A welding robot's motor leads rise through the middle of its greased base reducer. This part keeps leads and grease apart. Heights count upward from a flat face under the base's deck.
- The deck has a 45 H7 bore from 0 to 18 mm. The flat face round its lower mouth is 74 mm across, and the deck can be tapped there.
- From 19 to 97 mm the reducer's hollow shaft, 48 mm bore, turns round the part at up to 1,400 rpm without touching it.
- A 45 x 62 x 8 lip seal sits in the turret from 117 to 125 mm and turns round the part at 250°/s. It has to slide on from the top end.
- A bought nylon bush for a 40 mm hole is pressed into each end.
- The top end may reach 130 mm.
- It is fitted and removed from below.
- 400 a year.

The seal and the bushes settle both diameters, 45 outside and 40 inside, which leaves a 2.5 mm wall. That is enough, as the tube carries only cables. I turn it from thick aluminium tube and leave it bare. That is a soft track for a lip, so its wear is to be tested, but the rubbing speed is low: π × 45 mm × 250/360 per second is about 0.1 m/s.

The outside is 44.96 mm, so it slides into the deck's bore and stands on the seal's axis, and it stays 1.5 mm clear of the spinning shaft. A flange 70 mm across and 4 thick stops it from below, with three M4 screws on a 58 mm circle. Grease can creep down through the sliding fit, so the flange is set against the deck with liquid gasket, in an unbroken ring inside the screws.

The tube is 127 mm long above the flange. Its track is full size up to 125 mm, the top of the seal, and the last 2 mm taper by 0.7 mm a side to open the lip. Both ends of the bore are chamfered by 0.5 mm for the bushes.

CAD program (CadQuery, mm):

```python
"""J1 cable tube."""

import cadquery as cq

LEAD_IN = 0.5
PLAY = 0.04
CLEARANCE = 4.5  # M4

J1_TUBE = (45, 40, 70, 4, 58)  # outside, bore, flange across and thick, screw circle

d, bore, flange_d, flange_t, screw_circle = J1_TUBE
length = 127
r = (d - PLAY) / 2

tube = (
    cq.Workplane("XZ")
    .polyline([
        (flange_d / 2, -flange_t),
        (flange_d / 2, 0),
        (r, 0),
        (r, length - 2),
        (r - 0.7, length),
        (bore / 2 + LEAD_IN, length),
        (bore / 2, length - LEAD_IN),
        (bore / 2, -flange_t + LEAD_IN),
        (bore / 2 + LEAD_IN, -flange_t),
    ])
    .close()
    .revolve(360, (0, 0), (0, 1))
)

screw_holes = (
    cq.Workplane("XY")
    .polarArray(screw_circle / 2, 0, 360, 3)
    .circle(CLEARANCE / 2)
    .extrude(-flange_t)
)

result = tube.cut(screw_holes)
```
